Beside a robot's welding head, a round steel tube sticks out to hold the end of the hose package. We need the piece that joins the hose clamp to this tube. It must slide along and turn about the tube for setting, then stay put.

- Tube: ground to Ø29.92, running parallel to the clamp's foot and over its middle. Its axis may be at most 40 from the foot.
- Clamp: flat foot, 48 wide across the tube's direction, with two M8 threads 72 apart, in line with the tube.
- The hose's centre lies 68 beyond the foot's face.

The package's retracting spring pulls with up to 450 N, square to the tube. Warm, with aluminium chips and some water. One for each of the 400 robots we build in a year.

Setting in two ways calls for a close round hole and one screw. A hub of Ø48 has a reamed Ø30 cross hole for the tube, and an M10 set screw comes in from its end.

The tube runs straight over both M8 heads, which decides its height: 8 mm of disc, 8 of head, 1 of air and half the tube make 32. So the clamp is screwed on first, and the tube then covers its screws.

The pull acts 68 + 32 = 100 mm from the tube's axis: 45 N m. At the clamp's foot the lever is 68 mm. The foot tips about its edge, 24 mm from the screws' line, so they share 450 × 68 / 24 = 1.3 kN, little for two M8. Whether the set screw alone resists turning has to be tested.

It is turned from C45 as one piece, with a Ø112 disc under the foot, and zinc-plated against damp. Eight Ø6.6 holes stand on a 94 circle.

The part in OpenSCAD (millimetres):

```openscad
// Clamp disc.

$fn = 192;
eps = 0.01;

CLEAR_6 = 6.6;
CLEAR_8 = 9;
TOOL_ARM_D = 30;

disc_r = 56;
disc_h = 8;
disc_chamfer = 1;
hub_r = 24;
hub_top = 58;
hub_chamfer = 2;

CLAMP_DISC = [
    [0, 0],
    [disc_r - disc_chamfer, 0],
    [disc_r, disc_chamfer],
    [disc_r, disc_h - disc_chamfer],
    [disc_r - disc_chamfer, disc_h],
    [hub_r, disc_h],
    [hub_r, hub_top - hub_chamfer],
    [hub_r - hub_chamfer, hub_top],
    [0, hub_top]
];

module ring(circle, count, start = 0) {
    for (k = [0 : count - 1])
        rotate([0, 0, start + k * 360 / count])
            translate([circle / 2, 0, 0])
                children();
}

module disc_hole(d) {
    translate([0, 0, -eps])
        cylinder(d = d, h = disc_h + 2 * eps);
}

difference() {
    rotate_extrude()
        polygon(CLAMP_DISC);

    for (u = [-36, 36])
        translate([u, 0, 0])
            disc_hole(CLEAR_8);

    ring(94, 8, 22.5)
        disc_hole(CLEAR_6);

    // ream
    translate([0, 0, 32])
        rotate([0, 90, 0])
            cylinder(d = TOOL_ARM_D, h = 2 * hub_r + 2 * eps, center = true);

    // tap through
    translate([0, 0, hub_top - 13])
        cylinder(d = 10, h = 13 + eps);
}
```
